Design the left side of the robot's removable nose cover. Coordinates are x rearward, y to the right, z from the ground.

At x = −250 it continues the main cover, whose inside runs from (y −130, z 577) to (−240, 577), (−265, 552) and (−265, 360). Two M5 threads in a strap there, at x = −263, z = 475 and 528, hold the nose.

Inboard it is welded to the bonnet along (−250, −130, 577), (−607, −200, 514), (−638, −118, 487), (−648, −92, 456) and (−648, −92, 360).

A lamp, 100 mm across, looks out 21° to the left from (−611, −187, 436). A separate panel behind the skin holds it.

The track's edge runs at y = −275. The nose is taken off for every battery change and gets knocked. 100 a year.

At a hundred a year a pressed shell doesn't pay, so the shape is built from flat facets: side, shoulder, wing, front cheek and a small chin. All five come from one 2 mm DC01 blank, cut by laser and folded four times with a 2 mm inside radius. That leaves only the cheek's upper corners to weld, and these edges stand back 0.25 mm each for the seam.

Side, shoulder and wing carry on the main cover's section, so the joint at x = −250 runs through without a step. The side's outer face is at y = −267, 8 mm from the track.

The cheek is swept 21°, square to the lamp's view. Its five-sided window is 160 mm wide and 128 mm high overall. The lamp sits behind it, out of reach of most knocks.

Two 5.5 mm holes take the screws that hold the nose. The chin below the cheek stiffens its lower edge and has three slots.

The part in FreeCAD (millimetres):

```python
"""Left flank."""

import FreeCAD as App
import Part
from FreeCAD import Vector
from math import atan2, cos, degrees, radians, sin, tan


def polar(r, angle):
    return r * cos(radians(angle)), r * sin(radians(angle))


CLEAR = {3: 3.4, 4: 4.5, 5: 5.5, 6: 6.6, 8: 9, 10: 11, 12: 13.5, 16: 18}
SEAM = 0.25  # each edge of a folded corner stands back by this
SKIN_T = 2
SKIN_R = 2
COVER_HALF = 265
DECK_Z = 577
SKIRT_Z = 360
SHOULDER = 25
KINK_X = -250
NOSE_X, NOSE_HALF, NOSE_TOP, CHEEK_SWEEP, WING_SLOPE, BONNET_SLOPE = -648, 92, 456, 21, 10, 13
DECK_HALF = COVER_HALF - SHOULDER
NOSE_SCREWS = [(KINK_X - 13, z) for z in (475, 528)]


def cheek(y, z):
    """A point on the inside of the swept face that has the lamp's window."""
    return NOSE_X + (y - NOSE_HALF) * tan(radians(CHEEK_SWEEP)), y, z


def brow(y, slope, drop=0):
    """Where a face that falls from the deck meets the cheek."""
    return cheek(y, DECK_Z - drop - (KINK_X - cheek(y, 0)[0]) * tan(radians(slope)))


CREASE, VALLEY, PEAK = (KINK_X, 130, DECK_Z), brow(118, BONNET_SLOPE), brow(200, WING_SLOPE)
WING_TIP, SHOULDER_TIP = brow(DECK_HALF, WING_SLOPE), brow(COVER_HALF, WING_SLOPE, SHOULDER)
WING_ROOT, SHOULDER_ROOT = (KINK_X, DECK_HALF, DECK_Z), (KINK_X, COVER_HALF, DECK_Z - SHOULDER)
CHIN_ROOT = [cheek(y, SKIRT_Z - 5) for y in (100, 238)]
CHIN_DROP = Vector(*polar(9, -CHEEK_SWEEP), -36)
CHIN = [*CHIN_ROOT, *[Vector(*cheek(y, SKIRT_Z - 5)) + CHIN_DROP for y in (232, 112)]]
FLANK = [
    [cheek(COVER_HALF, SKIRT_Z + 10), (KINK_X, COVER_HALF, SKIRT_Z), SHOULDER_ROOT, SHOULDER_TIP],
    [SHOULDER_ROOT, SHOULDER_TIP, WING_TIP, WING_ROOT], [WING_ROOT, WING_TIP, PEAK, CREASE],
    [cheek(COVER_HALF, SKIRT_Z + 10), SHOULDER_TIP, WING_TIP, PEAK, VALLEY, cheek(NOSE_HALF, NOSE_TOP), cheek(NOSE_HALF, SKIRT_Z), *CHIN_ROOT], CHIN]
LAMP_WINDOW = [(10, 372), (170, 380), (170, 478), (118, 500), (10, 452)]
UP, RIGHT = Vector(0, 0, 1), Vector(0, 1, 0)


def polygon(points):
    return Part.Face(Part.makePolygon([*points, points[0]]))


def slot(length, width):
    """A slot along x, centred on the origin."""
    s, r = (length - width) / 2, width / 2
    sides = [
        Part.LineSegment(Vector(-s, -r, 0), Vector(s, -r, 0)),
        Part.Arc(Vector(s, -r, 0), Vector(s + r, 0, 0), Vector(s, r, 0)),
        Part.LineSegment(Vector(s, r, 0), Vector(-s, r, 0)),
        Part.Arc(Vector(-s, r, 0), Vector(-s - r, 0, 0), Vector(-s, -r, 0)),
    ]
    return Part.Face(Part.Wire([side.toShape() for side in sides]))


def sides_of(loop):
    return list(zip(loop, [*loop[1:], loop[0]]))


def normal_of(loop):
    return sum((a.cross(b) for a, b in sides_of(loop)), Vector()).normalize()


def bends_of(facets, t, r, out):
    """The facets' corners and normals, and the bend that joins each facet to an earlier one; a positive angle folds toward the normal."""
    loops, normals, bends = [[Vector(p) for p in facet] for facet in facets], [], []
    if normal_of(loops[0]).dot(out) < 0:
        loops[0].reverse()
    normals.append(normal_of(loops[0]))
    for k, loop in enumerate(loops[1:], 1):
        parent, a, b = next((j, a, b) for j in range(k) for a, b in sides_of(loops[j]) if a in loop and b in loop)
        if (a, b) in sides_of(loop):
            loop.reverse()
        normals.append(normal_of(loop))
        along = (b - a).normalize()
        angle = atan2(normals[k].cross(normals[parent]).dot(along), normals[k].dot(normals[parent]))
        setback = (r + t * (angle > 0)) * tan(abs(angle) / 2)
        bends.append({"parent": parent, "child": k, "ends": (a, b), "along": along, "angle": degrees(angle), "setback": setback})
    return loops, normals, bends


def fold_sheet(facets, t, r, out):
    """A folded sheet: each facet is extruded, and each bend revolved between two of them."""
    loops, normals, bends = bends_of(facets, t, r, out)
    flats, solids = [], []
    for k, (loop, normal) in enumerate(zip(loops, normals)):
        lines = []
        for a, b in sides_of(loop):
            bend = next((n for n in bends if (n["parent"], n["ends"][0]) == (k, a) or (n["child"], n["ends"][0]) == (k, b)), None)
            back = bend["setback"] if bend else SEAM * any((b, a) in sides_of(other) for other in loops)
            along = (b - a).normalize()
            lines.append((a + normal.cross(along) * back, along, bend))
        points = [p + u * ((q - p).cross(v).dot(normal) / u.cross(v).dot(normal)) for (p, u, _), (q, v, _) in zip([lines[-1], *lines], lines)]
        flats.append({line[2]["child"]: ends for line, ends in zip(lines, sides_of(points)) if line[2]})
        solids.append(polygon(points).extrude(normal * t))
    for bend in bends:
        start, along = bend["ends"][0], bend["along"]
        spans = [sorted((p - start).dot(along) for p in flats[k][bend["child"]]) for k in (bend["parent"], bend["child"])]
        normal = normals[bend["parent"]]
        root = start + normal.cross(along) * bend["setback"]
        a, b = root + along * max(s[0] for s in spans), root + along * min(s[1] for s in spans)
        if bend["angle"] > 0:
            centre, axis = root + normal * (r + t), along * -1
        else:
            centre, axis = root - normal * r, along
        section = polygon([a, b, b + normal * t, a + normal * t])
        solids.append(section.revolve(centre, axis, abs(bend["angle"])))
    return solids[0].multiFuse(solids[1:]).removeSplitter()


def make_right_flank():
    """The nose's side, shoulder, wing, cheek with the lamp's window, and slotted chin."""
    along = Vector(sin(radians(CHEEK_SWEEP)), cos(radians(CHEEK_SWEEP)), 0)
    # On the inside of the cheek, x outward along it and y up. Its z points into the cover.
    cheek_plane = App.Placement(Vector(NOSE_X, NOSE_HALF, 0), App.Rotation(along, UP, along.cross(UP), "XYZ"))
    down = Vector(CHIN_DROP).normalize()
    chin = App.Placement(Vector(*CHIN_ROOT[0]), App.Rotation(along, down, along.cross(down), "XYZ"))

    flank = fold_sheet(FLANK, SKIN_T, SKIN_R, RIGHT)
    for x, z in NOSE_SCREWS:
        flank = flank.cut(Part.makeCylinder(CLEAR[5] / 2, SKIN_T, Vector(x, COVER_HALF, z), RIGHT))

    window = polygon([Vector(x, y, -SKIN_T) for x, y in LAMP_WINDOW]).extrude(UP * SKIN_T)
    window = window.makeFillet(4, [e for e in window.Edges if e.BoundBox.ZLength > SKIN_T / 2])
    flank = flank.cut(window.transformed(cheek_plane.toMatrix()))

    for k in range(3):
        spot = App.Placement(Vector(62 + 16 * k, 22, -2 * SKIN_T), App.Rotation(UP, 105))
        cutter = slot(21, 7).extrude(UP * (4 * SKIN_T))
        flank = flank.cut(cutter.transformed((chin * spot).toMatrix()))
    return flank


right = make_right_flank()
result = right.mirror(Vector(0, 0, 0), RIGHT)
Part.show(result)
```
